A removable probe head is secured by sprung stainless pins. Please design the fixed guide that closes each pin's bore, backs its spring and keeps the pin withdrawn after the user pulls it and turns it 90°.

Measure from the head's side face, outwards positive. The aluminium head is tapped M8 x 1 from 0 to -7 mm. The pin's stem is 3.0 mm in diameter and steps up to 4.0 at -9; that step must stop the pull at 4 mm. The spring is 5.4 mm outside, 4.5 inside, and pushes with up to 4.2 N.

The pin's knob is 7.0 mm across its flats and 10 mm the other way, with its underside at +1.5 at rest. It must not turn there. When parked, the underside must stay at +4.7 or beyond. A cover 1.5 mm thick surrounds the bore with a 12.6 mm hole. Surfaces are wiped with ethanol. We need 600 a year.

The pin's step sits at -9 and may travel 4 mm, so the bush's inner end goes at -5. That face stops the pin and is wide enough to seat the spring. A 3.2 mm bore guides the 3.0 mm stem.

I turn it from free-cutting brass, which runs against stainless without galling, and nickel plate it. The M8 thread has a 6.6 mm relief under the head so that the head seats flat on the face. The head is 12 mm across, clear of the cover's hole.

A slot 7.3 mm wide crosses the head and takes the knob's flats. Its floor is at +1.2, so the knob never bottoms before the pin is home. The rim is at +5: at rest the knob sits 3.5 mm deep and can't turn. Pulled 4 mm, it clears the rim by 0.5. Turned across the slot, it rests on up to 1.35 mm of rim at each side, with the pin 3.5 mm out.

The model, in OpenSCAD:

```openscad
// Pin bush.

$fn = 96;
eps = 0.01;

BUSH_THREAD = 8;
BUSH_IN = -5;
BUSH_OUT = 5;
BUSH_D = 12;
KNOB_FLATS = 7;
KNOB_Z = 1.5;
BUSH_PROFILE = [
    [3.3, BUSH_IN],
    [BUSH_THREAD / 2, BUSH_IN + 0.7],
    [BUSH_THREAD / 2, -1.6],
    [3.3, -1.6],
    [3.3, 0],
    [BUSH_D / 2, 0],
    [BUSH_D / 2, BUSH_OUT]
];

// Revolves [radius, z] points about z.
module turned(profile, bore = 0) {
    rotate_extrude()
        polygon(concat(
            [[bore / 2, profile[0][1]]],
            profile,
            [[bore / 2, profile[len(profile) - 1][1]]]
        ));
}

module centred(length, width, z0, z1) {
    translate([-length / 2, -width / 2, z0])
        cube([length, width, z1 - z0]);
}

difference() {
    turned(BUSH_PROFILE, 3.2);
    centred(BUSH_D + 2, KNOB_FLATS + 0.3, KNOB_Z - 0.3, BUSH_OUT + eps);  // turned across this slot, the knob stays out
}
```
